A hydraulic cylinder tilts the robot's cutting beam. Its lower eye needs an anchor on the frame that carries the beam, made as a pair of equal plates. Please design the plate.

Datum: the frame's rotation axis, and the front face of its round steel hub. The hub has a radius of 160 mm. A 60 mm square tube lies across that face, centred on the axis.
- Cylinder pin: 20 mm, parallel to the tube, 298 mm below the axis and 30 mm in front of the hub's face.
- Eye: 25 mm wide, 40 mm in diameter. The plates stand 26 mm apart.
- The cylinder rises from the pin, leaning 18 to 20 degrees forward.

It pushes with up to 35.3 kN, shared by both plates, and works all day in spray and grit. 80 plates a year.

Each plate takes 17.7 kN at its lower end, mostly along its length. The forward lean adds a sideways part of up to 17.7 x sin 20° = 6.0 kN, and that sets the width.

The plate starts under the square tube and is welded down the hub's face for nearly 130 mm. Below the hub it stands free for 140 mm to the pin. With 12 x 60 mm of section, bending gives 6.0 kN x 140 / 7,200 = 117 MPa and the direct load 23, so 140 MPa in S355.

The width runs from the hub's face to 60 mm in front of it, which puts the pin on the plate's middle line. The long push then adds no bending.

It is laser-cut with 24 mm lower corners, and the 20 mm pin hole is reamed.

The model, in build123d:

```python
"""Tilt lever."""

import functools
import math
from build123d import *

CUT = Mode.SUBTRACT
PIN_D = 20
LUG_T = 12
HEAD_T = 20
CROSS_TUBE = 60
TILT_FOOT = (-50, -298)


def rounded(points):
    """A face through corners (u, v) or (u, v, radius)."""
    corners = [Vector(*p[:2]) for p in points]
    arcs = []
    for k, corner in enumerate(corners):
        radius = points[k][2] if len(points[k]) > 2 else 0
        back, ahead = (corners[k - 1] - corner).normalized(), (corners[(k + 1) % len(corners)] - corner).normalized()
        half = math.radians(back.get_angle(ahead)) / 2
        reach = radius / math.tan(half)
        crown = corner + (back + ahead).normalized() * (radius / math.sin(half) - radius) if radius else None
        arcs.append((corner + back * reach, crown, corner + ahead * reach))
    edges = []
    for k, (start, crown, end) in enumerate(arcs):
        if (start - arcs[k - 1][2]).length > 1e-6:
            edges.append(Edge.make_line(arcs[k - 1][2], start))
        if crown is not None:
            edges.append(Edge.make_three_point_arc(start, crown, end))
    face = Face(Wire(edges))
    return face if face.normal_at().Z > 0 else -face


def outline(points, mode=Mode.ADD):
    add(rounded(points), mode=mode)


def discs(points, d, mode=Mode.ADD):
    with Locations(*points):
        Circle(d / 2, mode=mode)


def holes(points, d):
    discs(points, d, CUT)


@functools.cache
def make_tilt_lever():
    """Welded on the hub under the cross tube, it reaches down to the cylinder's foot.

    z = 0 is the frame's axis; y points to the rear, and the hub's front face lies at y = -20.
    """
    y, z = TILT_FOOT
    under = -CROSS_TUBE / 2
    with BuildPart() as part:
        with BuildSketch(Plane.YZ):
            outline([(-HEAD_T, under), (-HEAD_T, z - 30, 24), (y - 30, z - 30, 24), (y - 30, under)])
            holes([TILT_FOOT], PIN_D)
        extrude(amount=LUG_T)
    return part.part


result = make_tilt_lever()
```
